An air cylinder that centres heavy rolls stands on a table. Two level members, front and rear, join the table's top plate to its legs. We need this member.

Datum: its middle, plus pointing away from the roll.

- Top plate: 335 mm long, welded on above. The member must end flush with it, including a 3 mm cap on each end.
- Legs below: 60 mm square mild steel tube, centres at -39.5 and +134.5 mm.
- The cylinder pushes with 6.1 kN, shared by both members, 140 mm above their centre line.
- Sheet guards are screwed to the outer face with M5 at -53.5, -25.5 and +120.5 mm, at mid-height. Front and rear members should be interchangeable.
- An M5 screw for a cable clip enters from below at +60 mm.
- 80 a year.

The cylinder's push tries to tip the table, and the member passes this on to the legs. Its share is 3.05 kN x 140 mm = 427 N m. Square tube of 60 x 60 x 5 mm has a section modulus of about 17.8 cm³. Even if one section took the whole moment, it would see 24 MPa. The tube is S235 and as wide as the legs, so it comes flush with them.

It is sawn to 328.9 mm, which comes flush with the top plate once both caps are on.

The 5 mm wall is thick enough to tap M5 directly. The three guard threads are made in both upright faces, so the same rail fits front and rear. The clip's thread is in the bottom wall, in the open space between the legs.

CAD program (CadQuery, mm):

```python
"""Stand rail. Its length runs along z from the middle, plus away from the roll; +x is up."""

import cadquery as cq

THICK = 3.04
CLIP_BORE = {"Large": 30}
CLIP_OFF = {size: d / 2 + 10 for size, d in CLIP_BORE.items()}  # from the screw to the cable
SMALL_TUBE, SMALL_WALL, SMALL_R = 60, 5, 6
STAND_X = (887, 1222)
STAND_MID, STAND_L = sum(STAND_X) / 2, STAND_X[1] - STAND_X[0]
STAND_LEG_X = (1015, STAND_X[1] - SMALL_TUBE / 2 - THICK)
STAND_HOLES = [(35, -77), (35, 77)]
GUARD_SCREW_OFF = 14
GUARD_SCREWS = [STAND_LEG_X[0] - GUARD_SCREW_OFF]
MOTOR_COVER_SCREWS = [STAND_LEG_X[0] + GUARD_SCREW_OFF, STAND_LEG_X[1] - GUARD_SCREW_OFF]
SCREW_D = 5


def box_section(side, wall, r, length):
    inside = side - 2 * wall
    bore = cq.Workplane("XY").box(inside, inside, length).edges("|Z").fillet(r - wall)
    return cq.Workplane("XY").box(side, side, length).edges("|Z").fillet(r).cut(bore)


piece = box_section(SMALL_TUBE, SMALL_WALL, SMALL_R, STAND_L - 2 * THICK)

# Guard and motor cover screws, through both side walls
spots = [(0, x - STAND_MID) for x in GUARD_SCREWS + MOTOR_COVER_SCREWS]
screws = (
    cq.Workplane("XZ")
    .pushPoints(spots)
    .circle(SCREW_D / 2)
    .extrude(SMALL_TUBE, both=True)
)

# Cable clip screw, through the lower wall only
clip_screw = (
    cq.Workplane("YZ", origin=(-SMALL_TUBE / 2, 0, 0))
    .center(0, STAND_HOLES[0][0] + CLIP_OFF["Large"])
    .circle(SCREW_D / 2)
    .extrude(SMALL_TUBE / 2)
)

result = piece.cut(screws).cut(clip_screw)
```
